A closing test fixture presses this piece upward, and it passes the push to a bronze slide inside a housing. Heights are from the housing's underside, with the piece at rest.

- Guide: a PTFE-lined bush, bore 4.03 mm, from 0 to 6 mm. The piece is inserted through it from below.
- Slide: a T-slot is laid over the upper end from the side. Its lips lie from 7.5 to 8.7 mm with a gap of 3.1 mm; the space above them reaches 10.8 mm and has a flat ceiling 4.3 mm wide. The slide must be able to draw the piece as well as be pushed by it, and must put no bending on it.
- The lower end stands out 14.4 mm, and a flat pusher drives it 7 mm up with as much as 550 N.
- 250,000 strokes, dry, indoors; 800 pieces a year.

A flat pusher at one end and a lined bush in the middle both call for a hard, smooth pin. It is turned from tool steel O1, hardened and ground to 3.99 mm, which leaves 0.04 mm in the bush. The length is 25.2 mm, from the pusher to the slot's ceiling.

A head 2 mm high hangs in the 2.1 mm slot, so the slide can tilt slightly without bending the pin. The neck is 2.8 mm across, with 0.3 mm of play between the lips. It is the weakest section and carries 550/6.16 = 89 MPa in compression. The head's flat top presses on the bronze with 550/9.0 = 61 MPa.

The head is no wider than the shank, so the whole pin passes through the bush. Head and shank each have a 30° cone that leads them in without cutting the lining.

The part in CadQuery (millimetres):

```python
"""Tappet, upright as fitted. Z = 0 is its lower end, 14.4 mm below the housing's underside."""

from math import radians, tan
import cadquery as cq

LEAD_IN = 0.3
FLOOR = 7.5  # the slide rests here, measured from the housing's underside
TAPPET_D, TAPPET_PLAY = 4, 0.01
TAPPET_OUT = 14.4
TAPPET_HEAD, NECK_D, NECK_W, TAPPET_LEAD = 2, 2.8, 1.6, 30
LIP = 1.2
HEAD_PLAY = 0.1
T_SLOT_H = TAPPET_HEAD + HEAD_PLAY
TAPPET_L = TAPPET_OUT + FLOOR + LIP + T_SLOT_H

# Head and shank each have a cone that leads them into the bush
r, lead = (TAPPET_D - TAPPET_PLAY) / 2, LEAD_IN / tan(radians(TAPPET_LEAD))
head, shank = TAPPET_L - TAPPET_HEAD, TAPPET_L - TAPPET_HEAD - NECK_W
tappet = (
    cq.Workplane("XZ")
    .polyline([
        (0, 0), (r, 0), (r, shank - lead), (r - LEAD_IN, shank), (NECK_D / 2, shank), (NECK_D / 2, head),
        (r, head), (r, TAPPET_L - lead), (r - LEAD_IN, TAPPET_L), (0, TAPPET_L)])
    .close()
    .revolve(360, (0, 0), (0, 1))
    .faces("<Z").edges().chamfer(LEAD_IN)
)

result = tappet
```
